- Last gear of a dish motor: it turns the output shaft and, with the drive off, holds the dish against the wind.
- Datum: shaft axis, heights from the worm's axis.
- Worm: hardened steel, single start, right-hand, module 1.5, pitch diameter 18 mm, lead angle 4.76 degrees, 40.5 mm from the shaft. Ratio 42:1.
- Shaft: 20.03 mm seat, 6 × 20 mm key standing 2.5 mm proud. A disc is clamped under the wheel at −15.5; a circlip sits at +7.
- Limit lugs turn below −8.5 beyond 22 mm radius; a bearing boss starts at +10.
- Load: 50 N m standing, 12 N m running at 2.5 degrees a second.
- Greased, in a closed outdoor case. We need 30,000 a year.

Standing in the wind, one tooth sees 50 / 0.0315 = 1.6 kN. With a 10 mm face the root bends at 1,587 / (10 × 1.5 × 0.39) = 270 MPa, which calls for steel. The wheel is C45, forged near to shape, turned, hobbed and broached, with its teeth induction hardened to 50 HRC.

The 42 teeth are plain helical ones at the worm's 4.76 degrees, so an ordinary hob cuts them. They touch the worm almost at a point, and I estimate at least 2,000 MPa there at full load. Hence the hardness, and wear still has to be tested.

The hub is 32 mm across and 22.5 mm long, filling the space between disc and circlip. Its 20 mm bore presses on the 20.03 mm seat, and the keyway backs that fit. A 3 mm web joins hub and rim, with 6 degrees of draft for the forging dies.

The model, in build123d:

```python
"""Worm wheel, about the shaft's axis. The worm's axis lies at z = 7, so a height in the brief is z - 7."""

import functools
import math
from build123d import *

def sin(a):
    return math.sin(math.radians(a))


def cos(a):
    return math.cos(math.radians(a))


def tan(a):
    return math.tan(math.radians(a))


def polar(r, a, centre=(0, 0)):
    return (centre[0] + r * cos(a), centre[1] + r * sin(a))


FORGE_STOCK = 1.2
FORGE_DRAFT = 6
SHAFT_D = 20
WORM_MODULE, WHEEL_TEETH, WORM_PITCH_D = 1.5, 42, 18
LEAD_ANGLE = math.degrees(math.atan(WORM_MODULE / WORM_PITCH_D))  # under 5 degrees: the worm holds the dish
WORM_Z = 7
WHEEL_D, WHEEL_W, WHEEL_WEB, WHEEL_RIM_R, WHEEL_BACKLASH = WORM_MODULE * (WHEEL_TEETH + 2), 10, 3, 25.5, 0.15
WHEEL_LOW, WHEEL_TOP = WORM_Z - WHEEL_W / 2, WORM_Z + WHEEL_W / 2
HUB_D, HUB_LOW, HUB_TOP, WHEEL_BORE, WHEEL_LEAD_IN = 32, -8.5, 14, 20, 0.7
KEY_W = 6
KEY_WAY = 2.8
BACKLASH = 0.06


def outline(corners, plane=Plane.XY):
    """A polygon of corners (x, y, radius)."""
    with BuildSketch() as sketch:
        Polygon(*[c[:2] for c in corners], align=None)
        for x, y, r in corners:
            if r:
                fillet(sketch.vertices().sort_by_distance((x, y, 0))[0], r)
    return plane * Face(sketch.face().outer_wire()) if sketch.face().normal_at().Z > 0 else plane * -sketch.face()


def turned(profile, mode=Mode.ADD, at=Location()):
    """Revolves a profile of (radius, z) about z."""
    with BuildPart() as body:
        with BuildSketch(Plane.XZ):
            Polygon(*profile, align=None)
        revolve(axis=Axis.Z)
    add(body.part.moved(at), mode=mode)


def block(xs, ys, zs, mode=Mode.ADD):
    with Locations((sum(xs) / 2, sum(ys) / 2, sum(zs) / 2)):
        Box(*(abs(b - a) for a, b in (xs, ys, zs)), mode=mode)


def teeth(module, count, shift=0.0, backlash=BACKLASH, addendum=1.0):
    """Involute teeth of 20 degrees, one of them on +x."""
    pitch = module * count / 2
    base, tip, root = pitch * cos(20), pitch + module * (addendum + shift), pitch - module * (1.25 - shift)
    thickness = module * (math.pi / 2 + 2 * shift * tan(20)) - backlash

    def half_angle(r):
        pressure = math.acos(min(base / r, 1))
        return math.degrees(thickness / 2 / pitch + tan(20) - math.radians(20) - math.tan(pressure) + pressure)

    start = max(base, root + 0.1 * module)
    flank = [(r, half_angle(r)) for r in (start, 0.55 * start + 0.45 * tip, tip)]
    step, edges = 360 / count, []
    for middle in (k * step for k in range(count)):
        rising, falling = [polar(r, middle - a) for r, a in flank], [polar(r, middle + a) for r, a in flank[::-1]]
        foot = flank[0][1]
        edges += [Edge.make_three_point_arc(*rising), Edge.make_three_point_arc(rising[2], polar(tip, middle), falling[0]), Edge.make_three_point_arc(*falling)]
        edges.append(Edge.make_three_point_arc(falling[2], polar(root, middle + step / 2), polar(start, middle + step - foot)))
    return Face(Wire(edges))


@functools.cache
def wheel_forging():
    """The worm wheel's blank as it leaves the dies, parted in the middle of its web."""
    outer, hub, web, rim = WHEEL_D / 2 + FORGE_STOCK, HUB_D / 2, WHEEL_WEB / 2, WHEEL_W / 2 + FORGE_STOCK
    low, top, lean = HUB_LOW - FORGE_STOCK - WORM_Z, HUB_TOP + FORGE_STOCK - WORM_Z, tan(FORGE_DRAFT)

    def recess(side):
        return [(outer, side * rim, 1.5), (WHEEL_RIM_R + (rim - web) * lean, side * rim, 1.5), (WHEEL_RIM_R, side * web, 3)]

    corners = [(0, low, 0), (hub + FORGE_STOCK, low, 1.5), (hub + FORGE_STOCK - (low + web) * lean, -web, 3), *recess(-1)[::-1], (outer + rim * lean, 0, 0),
               *recess(1), (hub + (top - web) * lean, web, 3), (hub, top, 1.5), (0, top, 0)]
    with BuildPart() as blank:
        revolve(outline([(r, WORM_Z + z, blend) for r, z, blend in corners], Plane.XZ), Axis.Z)
    return blank.part


# 50 N m puts 270 MPa on a root and 2,000 MPa on two flanks, which bear 3,000 standing; at 12 N m they slide under 1,200 MPa at 16 mm/s
# Helical teeth at the worm's lead angle, hardened to 50 HRC in place of a throat
twist = math.degrees(tan(LEAD_ANGLE) / (WORM_MODULE * WHEEL_TEETH / 2))  # degrees a millimetre
reach, r, hub, neck = WHEEL_W / 2 + 0.5, WHEEL_BORE / 2, HUB_D / 2, HUB_D / 2 + 4
section = Pos(0, 0, WORM_Z - reach) * Rot(0, 0, -twist * reach) * teeth(WORM_MODULE, WHEEL_TEETH, 0, WHEEL_BACKLASH)
with BuildPart() as wheel:
    add(Solid.extrude_linear_with_rotation(section, (0, 0, WORM_Z - reach), (0, 0, 2 * reach), 2 * twist * reach))
    turned([(0, HUB_LOW), (neck, HUB_LOW), (neck, HUB_TOP), (0, HUB_TOP)])
    add(wheel_forging(), mode=Mode.INTERSECT)
    turned([(r, HUB_LOW + WHEEL_LEAD_IN), (r + WHEEL_LEAD_IN, HUB_LOW), (hub, HUB_LOW), (hub, WHEEL_LOW), (WHEEL_D, WHEEL_LOW), (WHEEL_D, WHEEL_TOP), (neck + 1, WHEEL_TOP), (neck + 1, HUB_TOP), (r, HUB_TOP)], Mode.INTERSECT)
    block((0, SHAFT_D / 2 + KEY_WAY), (-KEY_W / 2, KEY_W / 2), (HUB_LOW, HUB_TOP), Mode.SUBTRACT)

result = wheel.part
```
